A robot's waist must turn 180° each way from zero and meet its stop within 5° beyond that, so we need the loose dog that its stop pin pushes along an arc groove until it meets a buffer. From the waist axis and the deck's top face, the groove has a mean radius of 61 mm, is 12.8 mm wide and 15 mm deep; the buffers stand 8 mm high on its floor, with 6.5 mm nose radii centred 41.3° either side of the rear; the 12 mm pin runs on the same radius, at the front at zero, and ends 0.5 mm above the deck, under a shoulder face 6 mm above it. A 3 mm carrier ring, flush with the deck and cut to suit, holds the dog upright; the drive can push with 157 N m, the place is dry, and 200 are needed a year.

The dog has to be short enough to let the pin past 180°, yet tall enough to link a high pin with a low buffer. Its plan is an arc of 61 mm radius, 15° long between the centres of its rounded ends. It touches the 12 mm pin at 18.8° and swings 22° to a buffer, so the waist meets its stop at 180 + 22 - 18.8 = 183.2°.

At 12 mm wide it has 0.8 mm of play in the groove. Its height of 20.5 mm leaves 0.5 mm to share between groove floor and shoulder, and overlaps the pin by about 5 mm.

The push is 157 / 0.061 = 2.6 kN. It enters about 14 mm above the buffer's middle, and the round-ended 12 x 28 mm section sees only 30 MPa of bending. C45 steel carries that easily, though a hard hit will mark the rounded end where it meets the pin. The constant plan is milled from one side, then tumbled and blackened.

The model, in FreeCAD:

```python
"""Stop dog, drawn about the waist axis with the rear at -X. z = 0 is its underside, 14.8 mm below the deck's top face."""

import math
import FreeCAD as App
import Part
from FreeCAD import Vector


def polar(r, degrees):
    return Vector(r * math.cos(math.radians(degrees)), r * math.sin(math.radians(degrees)), 0)


DOG_R = 61
DOG_W = 12
DOG_H = 20.5
DOG_ARC = 7.5


def arc_track(r, start, end, width):
    half = width / 2
    middle = (start + end) / 2
    inner, outer = r - half, r + half
    start_tip = polar(r, start) + polar(half, start - 90)
    end_tip = polar(r, end) + polar(half, end + 90)
    arcs = [
        Part.Arc(polar(outer, start), polar(outer, middle), polar(outer, end)),
        Part.Arc(polar(outer, end), end_tip, polar(inner, end)),
        Part.Arc(polar(inner, end), polar(inner, middle), polar(inner, start)),
        Part.Arc(polar(inner, start), start_tip, polar(outer, start)),
    ]
    return Part.Face(Part.Wire([arc.toShape() for arc in arcs]))


def dog_track(start, end, width):
    """A stretch of the stop dog's way, between two angles from the rear."""
    return arc_track(DOG_R, 180 + start, 180 + end, width)


dog = dog_track(-DOG_ARC, DOG_ARC, DOG_W).extrude(Vector(0, 0, DOG_H))

result = dog
Part.show(result)
```
